- Back wall of a welded feed tower, in which an air ram packs plastic film into an extruder. Film slides along its inner face.
- Datum: x = 0 on the tower's left outer side, z = 0 on top of its base plate.
- Fits between two side plates, x 8 to 277, and between base and roof, z 0 to 268. It is fixed to all four.
- Carries an air valve, screws at x 185 and 245, z 164, and a filter regulator, screws at x 70 and 130, z 134. Both have 4 mm flanges and M5 x 10 screws, fitted from outside.
- The ram's cylinder lifts the roof with up to 1,180 N, on an axis 87 mm in front of the wall's inner face.
- 120 a year.

Nothing may stand out on the inside, or film will catch on it. That rules out screws with nuts, so the air units are screwed into the wall itself.

The wall is 8 mm S235 plate, laser-cut to 269 x 268 mm, with four tapped M5 holes. An M5 x 10 screw under a 4 mm flange reaches 6 mm in, which is enough thread and still 2 mm short of the inner face. In 5 mm plate the tips would stick out into the film.

Strength does not decide the thickness. Even if this wall alone held the roof down, 1,180 N at 91 mm from its middle plane would bend it with about 37 MPa, and the pull itself would add under 1 MPa. S235 yields at 235 MPa. The plate stays flat and has square edges that weld directly to the sides, base and roof.

The part in build123d (millimetres):

```python
"""Tower wall. The brief's datum lies at x = 245, z = 616 here; the wall's outer face is at y = 95."""

import math
from build123d import *

X, Y, Z = Vector(1, 0, 0), Vector(0, 1, 0), Vector(0, 0, 1)
CUT = Mode.SUBTRACT


def both(half, centre=0):
    return (centre - half, centre + half)


def grid(us, vs):
    return [(u, v) for u in us for v in vs]


def about(centre, spots):
    return [(centre[0] + u, centre[1] + v) for u, v in spots]


AXIS_Z = 510
FEED_DECK = 96
TOWER_X = (245, 530)
TOWER_HALF = 95
TOWER_WALL = 8
TOWER_BASE_Z = (AXIS_Z + FEED_DECK, AXIS_Z + FEED_DECK + 10)
ROOF_Z = (884, 894)
VALVE_AT = (460, 780)
REGULATOR_AT = (345, 750)


def outline(points):
    """A face through (u, v) or (u, v, corner radius)."""
    corners = []
    for k, point in enumerate(points):
        here, before, after = (Vector(*p[:2]) for p in (point, points[k - 1], points[(k + 1) % len(points)]))
        if len(point) < 3 or not point[2]:
            corners.append((here, None, here))
            continue
        a, b = (before - here).normalized(), (after - here).normalized()
        half = math.acos(a.dot(b)) / 2
        reach = point[2] / math.tan(half)
        corners.append((here + a * reach, here + (a + b).normalized() * (point[2] / math.sin(half) - point[2]), here + b * reach))
    edges = []
    for (start, crown, end), following in zip(corners, corners[1:] + corners[:1]):
        if crown is not None:
            edges.append(Edge.make_three_point_arc(start, crown, end))
        if (following[0] - end).length > 1e-6:
            edges.append(Edge.make_line(end, following[0]))
    return Face(Wire(edges))


def rect(us, vs, r=0):
    return outline([(us[0], vs[0], r), (us[1], vs[0], r), (us[1], vs[1], r), (us[0], vs[1], r)])


def disc(d, at=(0, 0)):
    return Face(Wire.make_circle(d / 2, Plane(origin=(*at, 0))))


def prism(axis, sketches, span, mode=Mode.ADD):
    """Extrudes along an axis. Sketches lie in (y, z) for "X", (x, z) for "Y" and (x, y) for "Z"; a Plane serves as an axis too."""
    plane, way = (axis, axis.z_dir) if isinstance(axis, Plane) else {"X": (Plane.YZ, X), "Y": (Plane.XZ, Y), "Z": (Plane.XY, Z)}[axis]
    place = Location(way * span[0]) * plane.location
    sketches = sketches if isinstance(sketches, list) else [sketches]
    extrude([sketch.moved(place) for sketch in sketches], amount=span[1] - span[0], dir=way, mode=mode)


def block(xs, ys, zs, mode=Mode.ADD, r=0):
    prism("Z", rect(xs, ys, r), zs, mode)


def boss(axis, d, span, spots=((0, 0),), mode=Mode.ADD):
    prism(axis, [disc(d, spot) for spot in spots], span, mode)


def drill(axis, d, span, spots=((0, 0),)):
    boss(axis, d, span, spots, CUT)


def unit_screws(at=(0, 0)):
    return about(at, grid(both(30), (0,)))


TOWER_INSIDE, TOWER_Z = (TOWER_X[0] + TOWER_WALL, TOWER_X[1] - TOWER_WALL), (TOWER_BASE_Z[1], ROOF_Z[0])

span = (TOWER_HALF - TOWER_WALL, TOWER_HALF)
with BuildPart() as part:
    block(TOWER_INSIDE, span, TOWER_Z)
    drill("Y", 5, span, unit_screws(VALVE_AT) + unit_screws(REGULATOR_AT))

result = part.part
```
